A small drone camera tilts about a horizontal axis (x), and this part holds both ends of that axis. From the axis' midpoint: it hangs in an opening 52.2 × 18.2, between z = 24 and a plate at 32.3, by M2 screws along x at z = 27. The camera is 28 wide, its hubs end at x = ±18.4, and its edges sweep a radius of 18.3. An 11 mm motor enters from the right, fixed to a 1.6 mm side cover; a 5.5 mm pivot with an 8 mm flange enters from the left under a like cover. All must stay within 52 mm. A driver board, 30 × 14 with holes at (12, 4) and (-12, -4), needs a dry place above, and motor and camera leads must reach the top. A key comes down at x = 12.5. The left hub has a groove, radii 5.6 to 7.8 and 1.2 deep, for stops at 30° up and 95° down; the motor's peak is 0.003 N m. 100 a year.

Two cheeks and a beam make an arch. Its gap is 38 wide, 0.6 mm clear of each hub, and its crown lies 19.3 above the axis, 1 mm over the camera's sweep. The cheeks are 5.4 thick and end in 15 mm drums.

The right drum is bored 12 for the motor. The left has a 5.7 mm seat for the pivot, with a 9 mm recess for its flange. The beam is hollow from above: the board lies there on two bosses over a 1.7 mm floor, and a 3 mm hole lets the key through. Grooves in the cheeks' outer faces take the leads up under the covers.

A lug on the left cheek reaches 1 mm into the hub's groove. At a radius of 6.65 mm the motor presses it with only 0.45 N.

PA12 powder printing forms all these hollows at once. It is printed on its face, so that the arch lies along the layers, and dyed black. Covers and side screws get M2 inserts.

CAD program (CadQuery, mm):

```python
"""Yoke."""

import math

import cadquery as cq

PLAY = 0.2  # in printed sockets
LEAD_IN = 0.4
PILOT = {1.7: 1.3, 2.2: 1.7}
INSERT_LENGTH = {2: 2.5, 2.5: 4, 3: 6}
LOWER_PLATE_Z = 8.3
RING_H = 8.3
YOKE_FLUTE_X = 16
SIDE_SCREW_Z = 3
TILT_Z = -24
YOKE_WIDTH, YOKE_DEPTH, YOKE_GAP, ARCH_Z, ARCH_R, DRUM_D = 52, 18, 38, -4.7, 6, 15
COVER_T, COVER_SCREW_Y, COVER_SCREW_Z = 1.6, 5, -9
CHEEK_X = YOKE_WIDTH / 2 - COVER_T
YOKE_FLOOR_Z, YOKE_LEAD_Z, TILT_BOARD, TILT_BOSS = -3, -1.5, (30, 14), 3.8
CAMERA_HUB_X = 18.4
STOP_R = (5.9, 7.4)
STOP_HALF = 10
STOP_DEPTH = 1
TILT_MOTOR_D = 11
PIVOT_SEAT_D = 5.5
PIVOT_SEAT = 2.6
PIVOT_FLANGE_D = 8
SET_SCREW_X = 12.5
UP = (True, True, False)
SIDES = (1, -1)


def holes(x, places, d, depth):
    """Cutters for holes along the tilt axis, from x toward the middle; places are (y, z)."""
    return cq.Workplane("YZ", origin=(x, 0, 0)).pushPoints(places).circle(d / 2).extrude(-math.copysign(depth, x))


def insert_holes(x, places, thread, deeper=2):
    return holes(x, places, thread + 1, INSERT_LENGTH[thread] + deeper)


def sector(plane, inner, outer, start, end):
    """Part of a ring, between two angles."""

    def at(r, angle):
        return r * math.cos(math.radians(angle)), r * math.sin(math.radians(angle))

    middle = (start + end) / 2
    return (
        plane.moveTo(*at(outer, start))
        .threePointArc(at(outer, middle), at(outer, end))
        .lineTo(*at(inner, end))
        .threePointArc(at(inner, middle), at(inner, start))
        .close()
    )


TILT_BOARD_Z = YOKE_FLOOR_Z + TILT_BOSS - TILT_Z
TILT_BOARD_HOLES = [(i * (TILT_BOARD[0] / 2 - 3), i * (TILT_BOARD[1] / 2 - 3)) for i in SIDES]

RING_Z = LOWER_PLATE_Z - RING_H

head, top, lead = RING_Z - TILT_Z, LOWER_PLATE_Z - TILT_Z, YOKE_LEAD_Z - TILT_Z
half = YOKE_DEPTH / 2

# Across the tilt axis: from the beam down to the drum.
yoke = (
    cq.Workplane("YZ")
    .polyline([(half, head), (-half, head), (-half, 12), (-DRUM_D / 2 + 0.5, 2), (DRUM_D / 2 - 0.5, 2), (half, 12)])
    .close()
    .extrude(CHEEK_X, both=True)
    .union(cq.Workplane("YZ").circle(DRUM_D / 2).extrude(CHEEK_X, both=True))
)
beam = (
    cq.Workplane("XY", origin=(0, 0, head))
    .box(YOKE_WIDTH, YOKE_DEPTH, top - head, centered=UP)
    .faces(">Z")
    .edges()
    .chamfer(LEAD_IN)
)
yoke = yoke.union(beam)

arch = (
    cq.Workplane("XY", origin=(0, 0, ARCH_Z - TILT_Z - 20))
    .box(YOKE_GAP, 2 * YOKE_DEPTH, 40)
    .edges("|Y")
    .fillet(ARCH_R)
)
yoke = yoke.cut(arch)

# flutes in the beam
flutes = (
    cq.Workplane("XY", origin=(0, 0, head))
    .rarray(2 * YOKE_FLUTE_X, YOKE_DEPTH + 1.6, 2, 2)
    .circle(1.3)
    .extrude(ARCH_Z + 0.7)
)
yoke = yoke.cut(flutes)

# lug that stops the tilt
lug = sector(
    cq.Workplane("YZ", origin=(-YOKE_GAP / 2, 0, 0)), *STOP_R, 90 - STOP_HALF, 90 + STOP_HALF
).extrude(YOKE_GAP / 2 - CAMERA_HUB_X + STOP_DEPTH)
yoke = yoke.union(lug)

# room for the driver board, the motor, the pivot and their leads
floor = YOKE_FLOOR_Z - TILT_Z
yoke = yoke.cut(
    cq.Workplane("XY", origin=(0, 0, floor)).box(YOKE_GAP + 2, TILT_BOARD[1] + 1, top - floor, centered=UP)
)
board = cq.Workplane("XY", origin=(0, 0, TILT_BOARD_Z)).pushPoints(TILT_BOARD_HOLES)
yoke = yoke.union(board.circle(2.2).extrude(-TILT_BOSS))
yoke = yoke.cut(board.circle(PILOT[1.7] / 2).extrude(-4.6))
yoke = yoke.cut(cq.Workplane("XY").center(SET_SCREW_X, 0).circle(3 / 2).extrude(head))  # way for the key
yoke = yoke.cut(holes(CHEEK_X, [(0, 0)], TILT_MOTOR_D + 1, CHEEK_X))
yoke = yoke.cut(holes(-CHEEK_X, [(0, 0)], PIVOT_FLANGE_D + 1, CHEEK_X - CAMERA_HUB_X - PIVOT_SEAT))
yoke = yoke.cut(holes(-CHEEK_X, [(0, 0)], PIVOT_SEAT_D + PLAY, CHEEK_X))
for i in SIDES:
    yoke = (
        yoke.cut(cq.Workplane("XY", origin=(i * CHEEK_X, 0, 0)).box(5, 3, lead + 1, centered=UP))
        .cut(cq.Workplane("XY", origin=(i * CHEEK_X, 0, lead - 0.5)).box(12, 3, 3))
        .cut(insert_holes(i * YOKE_WIDTH / 2, [(0, SIDE_SCREW_Z - TILT_Z)], 2))
        .cut(insert_holes(i * CHEEK_X, [(j * COVER_SCREW_Y, COVER_SCREW_Z - TILT_Z) for j in SIDES], 2, 1.7))
    )

result = yoke
```
